A cast epoxy post, 36 mm in diameter and 60 mm long, holds a neutral busbar off an earthed panel and needs a metal thread in each end, 1,200 a year in all. The thread is M10, on the post's axis, and takes a screw that reaches up to 15 mm in; the screw is tightened with 30 N m, and the cables' weight pulls on it with up to 1 kN. The insert's face lies flush with the post's end, liquid resin surrounds the rest during casting and must not reach the thread, and at least 8 mm of epoxy has to remain between the two inserts of a post.

Torque, pull and liquid resin shape this insert. I turn it from hexagonal brass bar, 17 mm across flats, because the bar brings its own grip against turning and brass cuts fast. The flats press on the epoxy with about 30,000 / (6 x 4.9² / 2 x 21) = 20 MPa at full torque.

Against pull there is a groove, 4 mm wide and turned down to 15 mm. Its shoulder has 250 - 177 = 73 mm², so 1 kN gives 14 MPa.

The M10 thread is 17 mm deep, 2 mm more than the longest screw needs. The drilled hole stops at 20 mm in a length of 25 mm, and the closed end keeps the resin out. Two inserts leave 60 - 50 = 10 mm of epoxy between them. As the face is flush, the screw clamps its neighbour against brass and doesn't draw the insert out of the post.

The model, in build123d:

```python
"""Insulator insert."""

from build123d import *

UP = (Align.CENTER, Align.CENTER, Align.MIN)
COARSE = {3: 0.5, 4: 0.7, 5: 0.8, 6: 1, 8: 1.25, 10: 1.5, 12: 1.75, 20: 2.5}
INSERT_AF, INSERT_L, INSERT_THREAD, INSERT_THREAD_L, INSERT_DRILLED, INSERT_GROOVE = 17, 25, 10, 17, 20, (15, 10, 14)  # groove: diameter, from, to


def tube(outer, bore, length):
    with BuildPart() as piece:
        Cylinder(outer / 2, length, align=UP)
        Hole(bore / 2)
    return piece.part


def insert_blank():
    """The hexagon holds it against the bolt's torque, and the groove against its pull."""
    root, start, end = INSERT_GROOVE
    with BuildPart() as insert:
        with BuildSketch():
            RegularPolygon(INSERT_AF / 2, 6, major_radius=False)
        extrude(amount=INSERT_L)
        with Locations((0, 0, start)):
            add(tube(2 * INSERT_AF, root, end - start), mode=Mode.SUBTRACT)
    return insert.part


with BuildPart() as insert:
    add(insert_blank())
    Hole(INSERT_THREAD / 2, INSERT_THREAD_L)
    Hole((INSERT_THREAD - COARSE[INSERT_THREAD]) / 2, INSERT_DRILLED)

result = insert.part
```
